- Presses a tape cartridge sideways against fixed guides, so that it doesn't rattle while its carrier speeds up and stops.
- The cartridge weighs 0.22 kg and sees 4 m/s² sideways, which makes 0.9 N to hold.
- Datum: the centre of a 2.2 mm plastic stud on a flat seat. The seat runs 5 mm to each side of the stud along the cartridge's path, between fences 8.3 mm apart.
- With the cartridge against its guides, its flank is 2.9 mm above the seat.
- The cartridge enters from one side, slides over the spring and leaves the same way. There is 70 mm of free length beyond the stud on the inner side.
- The stud's head is formed hot over the spring.
- Dry indoor air; 6,000 a year.

I want about 1 N from a strip that lies almost flat, so I take a long, thin leaf: 301 spring steel, 0.3 mm thick and 8 mm wide, sheared and formed in a press. A flat 12 mm base with a 2.4 mm hole sits on the stud.

The 32 mm arm rises away from the entry side, so an arriving cartridge slides up it. Under the cartridge it sits at 4.5 degrees. The strip bends from the seat's edge, 2 mm before the arm begins and so 34 mm from the crest, at 190,000 x 8 x 0.3³ / (4 x 34³) = 0.26 N/mm. Set to 10 degrees, the crest would stand 3 mm higher and give only 0.8 N, short of the 0.9 N to hold. So the die must set it to 13 degrees, which is 4.7 mm higher at the crest and gives 1.2 N. The strip also lifts a little between the stud and the seat's edge; that takes up to a tenth off and leaves 1.1 N. Bending stress at the seat's edge is at most 1.2 x 34 / 0.12 = 340 MPa, low for hard strip.

Past the crest a 5 mm tail turns down by 25 degrees on a 3 mm radius, so the cartridge rubs on a round and never on the sheared end.

The model, in build123d:

```python
"""Bias spring."""

from math import atan2, cos, degrees, radians, sin
from build123d import *

SMALL_CLEAR_D = 2.4
TAPE_L, TAPE_H, TAPE_T = 102, 105.4, 21.5
FLOOR_Y = 109.3
PASSAGE = (5.5, 28)  # between the guide ribs
LEAF_AT, LEAF_W, LEAF_T, LEAF_R = (30, 56, 3.5), 8, 0.3, 3
LEAF_BASE = (-5, 7)
LEAF_ARM = 32
LEAF_TAIL = 5
LEAF_DROP = 25
PUSHER_X = 104
TAPE_AT = (PUSHER_X - TAPE_L, FLOOR_Y - 0.1 - TAPE_H, PASSAGE[1] - 0.1 - TAPE_T)


def discs(d, *centres):
    with BuildSketch() as sketch:
        with Locations(*(centres or [(0, 0)])):
            Circle(d / 2)
    return sketch.sketch


def polar(radius, angle, about=(0, 0)):
    return about[0] + radius * cos(radians(angle)), about[1] + radius * sin(radians(angle))


def prism(sketch, axis, start, end, angle=0):
    """The sketch drawn out along x (it lies in y, z), y (in x, z) or z (in x, y); it narrows from start to end by the draft angle."""
    plane = {"x": Plane.YZ.offset(start), "y": Plane.XZ.offset(-start), "z": Plane.XY.offset(start)}[axis]
    way = Vector(*(float(axis == a) for a in "xyz")) * (1 if end > start else -1)
    with BuildPart() as feature:
        extrude(plane * sketch, amount=abs(end - start), dir=way)
    if not angle:
        return feature.part
    sides = lambda solid: [f for f in solid.faces() if abs(f.normal_at().dot(way)) < 0.5]
    return Compound([s.draft(sides(s), Plane(plane.origin, z_dir=way), angle) for s in feature.solids()])


def raise_(sketch, axis, start, end, angle=0):
    add(prism(sketch, axis, start, end, angle))


def sink(sketch, axis, start, end, angle=0):
    add(prism(sketch, axis, start, end, angle), mode=Mode.SUBTRACT)


def strip_section(start, heading, legs, bends, thickness, radius):
    """The section of a bent strip. Its right face runs from start along the flat legs; a positive bend turns left."""
    with BuildSketch() as sketch:
        with BuildLine():
            ends = []
            for lift in (0, thickness):
                here, way = polar(lift, heading + 90, start), heading
                first = here
                for leg, bend in zip(legs, [*bends, 0]):
                    Line(here, here := polar(leg, way, here))
                    if bend:
                        side = 90 if bend > 0 else -90
                        r = radius + (thickness - lift if bend > 0 else lift)
                        centre = polar(r, way + side, here)
                        ThreePointArc(here, polar(r, way - side + bend / 2, centre), here := polar(r, way - side + bend, centre))
                        way += bend
                ends.append((first, here))
            for a, b in zip(*ends):
                Line(a, b)
        make_face()
    return sketch.sketch


def leaf_rise():
    return degrees(atan2(TAPE_AT[2] - LEAF_AT[2] - LEAF_T - 0.03, LEAF_ARM + 0.4))


with BuildPart() as leaf:
    raise_(strip_section((LEAF_BASE[0], 0), 0, [LEAF_BASE[1] - LEAF_BASE[0], LEAF_ARM, LEAF_TAIL], [leaf_rise(), -LEAF_DROP], LEAF_T, LEAF_R), "y", -LEAF_W / 2, LEAF_W / 2)
    sink(discs(SMALL_CLEAR_D), "z", 0, LEAF_T)

result = leaf.part
```
